Datum: midway between two M4 threads; y along their line, z out of the face.
- Gives a cable harness a fixed point where it comes out of an opening in a robot casting.
- The threads are 56 mm apart, in a flat machined face. Between them lies the opening, up to 45 mm wide in y.
- The harness runs along x and is tied 11 mm from the line of the threads, over the opening.
- Bundles measure 5 to 11.5 mm. In one place two lie side by side.
- A cable tie has to pass round the part and must not slide off its free end.
- Only the pull of moving wires acts on it.
- Closed and dry, but the wires touch it.
- Yearly need: 240.

As the opening leaves room behind the part, a tie can go right round it, and a flat piece is enough. It needs no bend: just a laser-cut T of S235, 1.9 mm thick.

The bar is 10 mm wide with round ends and has two Ø4.5 holes, 56 mm apart. It bridges the opening and rests on the face at both sides.

From its middle a neck stands out over the opening. The neck is 7 mm wide and free for 9 mm, between the bar's edge at x 5 and the head at x 14. A tie at x 11 therefore has room to be threaded. The head is 12 mm wide, so the tie cannot slide off it.

Tumbling takes the sharpness off the edges that touch the wires, and zinc keeps rust away.

The part in FreeCAD (millimetres):

```python
"""Tie bar."""

import FreeCAD as App
import Part
from FreeCAD import Vector

THIN = 1.9
QUARTER = 6.35  # 1/4-20 UNC, the camera thread of ISO 1222
CLEAR = {3: 3.4, 4: 4.5, 5: 5.5, 6: 6.6, QUARTER: 6.8, 8: 9, 10: 11}
TIE_SPAN = 56
TIE_HOLES = [(0, TIE_SPAN / 2), (0, -TIE_SPAN / 2)]
TIE_AHEAD = 11

# Slotted bar along y
r = 10 / 2
h = TIE_SPAN / 2
outline = Part.Wire([
    Part.LineSegment(Vector(r, -h, 0), Vector(r, h, 0)).toShape(),
    Part.Arc(Vector(r, h, 0), Vector(0, h + r, 0), Vector(-r, h, 0)).toShape(),
    Part.LineSegment(Vector(-r, h, 0), Vector(-r, -h, 0)).toShape(),
    Part.Arc(Vector(-r, -h, 0), Vector(0, -h - r, 0), Vector(r, -h, 0)).toShape(),
])
bar = Part.Face(outline).extrude(Vector(0, 0, THIN))

# Tongue with a rounded head
tongue = Part.makeBox(TIE_AHEAD + 2, 7, THIN, Vector(2, -7 / 2, 0))
head = Part.makeBox(4, 12, THIN, Vector(TIE_AHEAD + 5 - 4 / 2, -12 / 2, 0))
head = head.makeFillet(1.5, [e for e in head.Edges if e.BoundBox.ZLength > THIN / 2])

part = bar.multiFuse([tongue, head]).removeSplitter()

for x, y in TIE_HOLES:
    part = part.cut(Part.makeCylinder(CLEAR[4] / 2, THIN + 2, Vector(x, y, -1)))

result = part
Part.show(result)
```
